The mains box on a power shelf's rear wall is made in two halves; this one closes its top and left and holds two cords. Take the wall's outer face, on the shelf's centre line at floor level, as datum, with left as seen from the shelf's front. The other half gives the right end wall, 88 mm right, and a floor at 43 mm that runs to 80 mm left and steps down there to 23 mm.

Two cord grips with 26.7 mm threads and 35 mm lock nuts point left, 27 mm behind the wall, at heights of 43 and 85 mm. Each cord may be tugged with 150 N. A flat cover closes the box 53 mm behind the wall; its M3 screws meet this half 39 mm right and 87 mm left at 99.5 mm height, and 87 mm left at 30.5 mm. Screws in the wall, 72 mm right and 62 mm left at 101 mm, stay reachable. Exhaust windows begin at 111 mm. 2,000 a year.

One strip of 1.2 mm DC01 steel folds into the low floor, the cord wall and the top. The floor lies at 23 mm only where the lower grip's nut needs the depth. The top, at 107 mm, stays under the exhaust windows.

The cord wall stands 124 mm left. Its two holes of 27.7 mm give the threads 0.5 mm all round, and their 42 mm spacing keeps the nuts 7 mm apart. A tug pulls this wall outwards, so it has a weld foot of its own, 72 mm high, against the shelf's wall; the joint is to be tested at 150 N.

The top's foot runs from 62 mm right to 52 mm left, between the two wall screws, and a short one holds the floor. Three tabs turn in behind the cover and carry pressed M3 nuts. Bends that end inside an edge have reliefs. Laser cutting and a press brake suit 2,000 a year; nickel plating comes before welding.

The model, in FreeCAD:

```python
"""AC hood. Top, cord wall and low floor of the AC box.

x runs rearward from the shelf's front, so the wall's outer face lies at x = DEPTH; y runs left from the centre line, and z up from floor level.
"""

import math

import FreeCAD as App
import Part
from FreeCAD import Vector

DEPTH = 296
T = 1.2
RELIEF = 1.5
AC_X, AC_Y, AC_Z, AC_STEP = 349, (-88, 124), (23, 107), (80, 43)
AC_SCREWS = ((-39, 99.5), (87, 99.5), (-39, 50.5), (87, 30.5))
GRIP_X = 323
GRIPS_Z = (43, 85)
GRIP_THREAD = 26.7
CLINCH = {3: 4.2, 4: 5.4, 5: 6.4}  # holes for clinch nuts


def prism(axis, outline, lo, hi):
    """An outline in the two other axes, drawn along x, y or z from lo to hi."""
    origin, rotation = {
        "x": (Vector(lo, 0, 0), App.Rotation(Vector(1, 1, 1), 120)),
        "y": (Vector(0, hi, 0), App.Rotation(Vector(1, 0, 0), 90)),
        "z": (Vector(0, 0, lo), App.Rotation()),
    }[axis]
    solid = Part.Face(outline).extrude(Vector(0, 0, hi - lo))
    solid.Placement = App.Placement(origin, rotation)
    return solid


def rounded(points, radius):
    """Edges of a line through the points, its square corners rounded."""
    edges = []
    start = points[0]
    for a, p, b in zip(points, points[1:], points[2:]):
        u, v = (a - p).normalize(), (b - p).normalize()
        first, last = p + u * radius, p + v * radius
        middle = p + (u + v) * (radius * (1 - math.sqrt(0.5)))
        edges.append(Part.LineSegment(start, first).toShape())
        edges.append(Part.Arc(first, middle, last).toShape())
        start = last
    edges.append(Part.LineSegment(start, points[-1]).toShape())
    return edges


def strip(axis, corners, lo, hi, t=T):
    """Bent sheet: one face runs through the corners, and the metal lies on its left."""
    # every bend is a square turn to the left
    points = [Vector(x, y, 0) for x, y in corners]
    directions = [(b - a).normalize() for a, b in zip(points, points[1:])]
    lefts = [Vector(-d.y, d.x, 0) for d in directions]
    miters = [a + b for a, b in zip(lefts, lefts[1:])]
    others = [p + s * t for p, s in zip(points, (lefts[0], *miters, lefts[-1]))]
    section = Part.Wire([
        *rounded(points, 2 * t),
        Part.LineSegment(points[-1], others[-1]).toShape(),
        *rounded(others[::-1], t),
        Part.LineSegment(others[0], points[0]).toShape(),
    ])
    return prism(axis, section, lo, hi)


def tab(body, axis, corners, lo, hi):
    """A flange that ends inside an edge, with a relief at each end."""
    x, y = corners[1]
    h = 5.5 * T / 2
    notch = Part.makePolygon([
        Vector(x - h, y - h, 0),
        Vector(x + h, y - h, 0),
        Vector(x + h, y + h, 0),
        Vector(x - h, y + h, 0),
        Vector(x - h, y - h, 0),
    ])
    return body.cut(prism(axis, notch, lo - RELIEF, hi + RELIEF)).fuse(strip(axis, corners, lo, hi))


(y0, y1), (z0, z1) = AC_Y, AC_Z
hood = strip("x", [(AC_STEP[0], z0), (y1, z0), (y1, z1), (y0, z1)], DEPTH, AC_X)
hood = tab(hood, "y", [(GRIP_X, z1), (DEPTH, z1), (DEPTH, z1 - 12)], -62, 52)  # weld feet
hood = tab(hood, "y", [(DEPTH, z0 + 12), (DEPTH, z0), (GRIP_X, z0)], AC_STEP[0] + 6, 106)
hood = tab(hood, "z", [(GRIP_X, y1), (DEPTH, y1), (DEPTH, y1 - 10)], z0 + 6, z1 - 6)  # this foot takes the pull of the cords
for y, _ in AC_SCREWS[:2]:
    hood = tab(hood, "y", [(AC_X, z1 - 14), (AC_X, z1), (GRIP_X, z1)], y - 10, y + 10)
hood = tab(hood, "y", [(GRIP_X, z0), (AC_X, z0), (AC_X, z0 + 14)], AC_STEP[0], AC_STEP[0] + 16)

screw_holes = [
    Part.makeCylinder(CLINCH[3] / 2, T, Vector(AC_X - T, y, z), Vector(1, 0, 0))
    for y, z in AC_SCREWS
]
grip_holes = [
    Part.makeCylinder(GRIP_THREAD / 2 + 0.5, T, Vector(GRIP_X, y1, z), Vector(0, -1, 0))
    for z in GRIPS_Z
]

result = hood.cut(screw_holes + grip_holes).removeSplitter()
Part.show(result)
```
